- Makes the foot of a sheet-steel cable mast stiff where it is screwed to a robot's turret.
- Datum: the mast's lower end, on its middle line.
- Mast: a channel of 3 mm steel, 64 mm wide inside, with 3 mm inner bend radii and legs 20 mm deep inside. The piece becomes part of it.
- Turret: a flat seat 56 mm wide, from 6 mm below to 25 mm above the datum, with two M8 threads at ±15 mm, 12 mm up. The channel's legs must still reach past the seat's face.
- Load: a cable conduit pulls 100 N in either direction at the mast's top, 333 mm up, and swings with the turret.
- 300 a year, indoors.

The pull bends the foot with 100 N x 321 mm = 32 N m at the screws. The mast is only 3 mm thick there, so a thick pad inside the channel should take the clamping.

I cut it by laser from 10 mm S235 plate, which welds to the mast without trouble. Its width of 58 mm is the flat between the channel's two bends, so it lies fully on the web. It is 40 mm high and spreads the load above the screws. At 10 mm thick it leaves 10 mm of the legs beside the turret's seat.

Across the two 9 mm holes 40 mm of width remains. That gives 40 x 10² / 6 = 667 mm³ and 48 MPa, low for a load that comes with every swing. The holes are drilled through the mast's own after welding, so the two always line up.

The part in build123d (millimetres):

```python
"""Mast foot. Its face at z = 0 lies on the turret's seat; y is the height, with the datum, the mast's lower end, at y = 147."""

from functools import cache
from build123d import *

CLEARANCE = {3: 3.4, 4: 4.5, 5: 5.5, 6: 6.6, 8: 9, 10: 11, 12: 13.5, 16: 17.5}
MAST_SCREWS = [(159, z) for z in (-15, 15)]
MAST_FOOT = (58, 40, 10)  # across, up, thick: stiffens the channel where it is screwed on
MAST_BOTTOM = 147


def near(z, x=0, y=0):
    """A face that looks along +z."""
    return Pos(x, y, z)


@cache
def turned(*outline):
    """The solid that an outline of (radius, z) sweeps about z."""
    with BuildPart() as solid:
        with BuildSketch(Plane.XZ):
            with BuildLine():
                Polyline(*outline, close=True)
            make_face()
        revolve(axis=Axis.Z)
    return solid.part


def block(x0, x1, y0, y1, z0, z1, mode=Mode.ADD):
    add(Solid.make_box(x1 - x0, y1 - y0, z1 - z0, Plane((x0, y0, z0))), mode=mode)


def bore(places, d, depth, lead=0):
    """Flat-bottomed bores, with a lead-in chamfer if asked."""
    mouth = ((d / 2 + lead, 0), (d / 2, -lead)) if lead else ((d / 2, 0),)
    with Locations(*places):
        add(turned((0, 0), *mouth, (d / 2, -depth), (0, -depth)), mode=Mode.SUBTRACT)


wide, high, thick = MAST_FOOT
with BuildPart() as foot:
    block(-wide / 2, wide / 2, MAST_BOTTOM, MAST_BOTTOM + high, 0, thick)
    bore([near(thick, side, h) for h, side in MAST_SCREWS], CLEARANCE[8], thick)

result = foot.part
```
